On a control cabinet, the lock side of the door has nothing to close against. Design the piece that gives its foam strip a face and its lock tongue a hold.

Take x from the inner face of the cabinet's side wall, depth inwards from the inner face of the door's skin, and height from the door's middle.

- The side wall is turned in beside the door as a jamb, 2 mm thick and flush with the door's skin. The jamb ends at x = 43.
- The door's edge is at x = 45. Its top and bottom are turned in to a depth of 12 mm, with inner faces at heights of ±141.5.
- The foam on the door covers x = 47 to 55 and heights of ±123.5. It is 6 mm thick and seals when squeezed by a quarter to a third.
- The tongue reaches to x = 45 and pulls outwards on your part's inner face, at depth 6.2 and mid-height. Its last 7 mm are a ramp, so it bears only from x = 52 on.

The cabinet is welded from 2 mm sheet steel and then powder-coated. It hangs in a hall with oil mist. 400 a year.

The door needs a flat strip standing out from the side wall, and the cabinet is a coated sheet weldment. So this is DC01 sheet, laser-cut without a bend, welded to the wall by its long edge and coated with the cabinet. The jamb covers the strip's outer face, so the weld runs along the inner one. Powder will lie thin deep in the 4.2 mm gap between strip and jamb, which is tolerable indoors.

At 2 mm thick, its outer face lies at depth 4.2. That squeezes the 6 mm foam by 1.8 mm, or 30%. It is 57 mm wide, which carries it 2 mm past the foam and puts 12 mm of it behind the door. The tongue's ramp takes up 7 mm of these, and its flat holds on the last 5 mm.

The strip is 257 mm high. It covers the foam with 5 mm to spare at each end, and stays 13 mm inside the door's turned-in edges, which would otherwise strike it on closing. Foam and tongue press on opposite faces, so the closed door puts little load on the weld.

The model, in CadQuery:

```python
"""Door stop.

The origin is at the door's edge (x = 45 in the brief), on the outer face of the door's skin (depth -2) and at mid-height; y points out of the cabinet.
"""

import cadquery as cq

BRACKET_T = 2
CABINET_Z, CABINET_END = (105, 436), 45
CABINET_LIP = 20
DOOR_GAP = 2
SEAL_GAP = 4.2
DOOR_STOP_LAP = 12

DOOR_Z = (CABINET_Z[0] + CABINET_LIP + DOOR_GAP, CABINET_Z[1] - CABINET_LIP - DOOR_GAP)
DOOR_STOP_X = BRACKET_T - CABINET_END - DOOR_GAP
DOOR_STOP_Y = -2 * BRACKET_T - SEAL_GAP


def make_door_stop():
    width = DOOR_STOP_LAP - DOOR_STOP_X
    height = DOOR_Z[1] - DOOR_Z[0] - 30
    return (
        cq.Workplane("XY")
        .box(width, BRACKET_T, height, centered=(False, False, True))
        .translate((DOOR_STOP_X, DOOR_STOP_Y, 0))
    )


result = make_door_stop()
```
